- Gives thread to the screws that hold a toothed rack on a closed box beam. It lies inside, against the top wall, which nobody can reach once the ends are welded shut.
- Datum: the beam's near end and the screw line.
- M6 screws: eleven from 70 and eleven from 1,450, every 125 mm. Their tips reach 10.6 mm below the wall's inner face.
- 6 mm dowels on the same line at 25, 1,365, 1,405 and 2,745 come 2 mm through the wall. Their holes are drilled and reamed through the rack once it is screwed down, and the rack can sit up to 0.3 mm off on its screws. The dowels must not touch this part.
- Room: end plates at 4.8 and 2,935.2 mm. Other parts inside begin 20 mm to one side of the line and 26 mm to the other.
- The rack pushes along the beam with up to 2,714 N, held by friction under the screws.
- Dry inside; 60 a year.

Twenty-two loose nuts can't be held inside a closed beam, so one long bar takes all the screws. It is mild steel flat, 15.875 × 9.525 mm, which can be tacked to the beam and needs only sawing, drilling and tapping.

The thickness gives each M6 screw 9.5 mm of thread, 1.6 diameters, and the screw still comes right through. The bar is 2,924 mm long and stops about 3 mm short of both end plates. Its half width of 8 mm stays well inside the room on both sides.

At the four dowels the holes are plain, so that the drill and reamer run out freely and the dowel sits only in the beam's wall. They are 8 mm, which gives 1 mm all round: the rack's play on its screws can use 0.3 mm of that, and 0.7 mm is left for errors in drilling. Holes of 6.6 mm, as for an M6 screw, would leave only 0.3 mm round the dowel, and the play could use it all. The bar is tapped in a jig, because all 22 threads must meet holes already drilled in the beam.

The model, in build123d:

```python
"""Rack backing."""

from build123d import *

DOWEL_ROOM = 8  # clears a 6 mm dowel by 1 all round: 0.3 for the rack's play, the rest for errors in drilling
RACK_W = 24
RACK_HOLE = 14
RACK_SCREW_PITCH, RACK_DOWEL_END = 125, 20
BEAM_L = 2940
SEAT_Z = 799
BACKING_T = 9.525
BACKING_END = 8
BACKING_W = 15.875
X_RAIL_START = 5
X_RACK_LINE, X_RACK_L = 22, 1380
UP = (0, 0, 1)
UNDER = (Align.CENTER, Align.CENTER, Align.MAX)


def row(length, pitch, end):
    """Places at an even pitch, centred on a length, no nearer its ends than end."""
    steps = int((length - 2 * end) // pitch)
    return [(length - steps * pitch) / 2 + k * pitch for k in range(steps + 1)]


def seats(points, way=UP):
    """Places on a face that looks along way."""
    return [Plane(origin=p, z_dir=way).location for p in points]


def drill(places, d, depth):
    with Locations(*places):
        Cylinder(d / 2, depth, align=UNDER, mode=Mode.SUBTRACT)


X_RACKS = [Pos(X_RACK_LINE, X_RAIL_START + k * X_RACK_L, SEAT_Z) for k in range(2)]


def placed(frames, places):
    return [frame * p for frame in frames for p in places]


def rack_holes(length):
    return seats([(RACK_HOLE, y, RACK_W) for y in row(length, RACK_SCREW_PITCH, 2 * RACK_DOWEL_END)])


def rack_dowel_holes(length):
    return seats([(RACK_HOLE, y, RACK_W) for y in (RACK_DOWEL_END, length - RACK_DOWEL_END)])


with BuildPart() as bar:
    with Locations((0, BEAM_L / 2, 0)):
        Box(BACKING_W, BEAM_L - 2 * BACKING_END, BACKING_T, align=UNDER)
    drill(seats([(0, p.position.Y, 0) for p in placed(X_RACKS, rack_holes(X_RACK_L))]), 6, BACKING_T)
    drill(seats([(0, p.position.Y, 0) for p in placed(X_RACKS, rack_dowel_holes(X_RACK_L))]), DOWEL_ROOM, BACKING_T)

result = bar.part
```
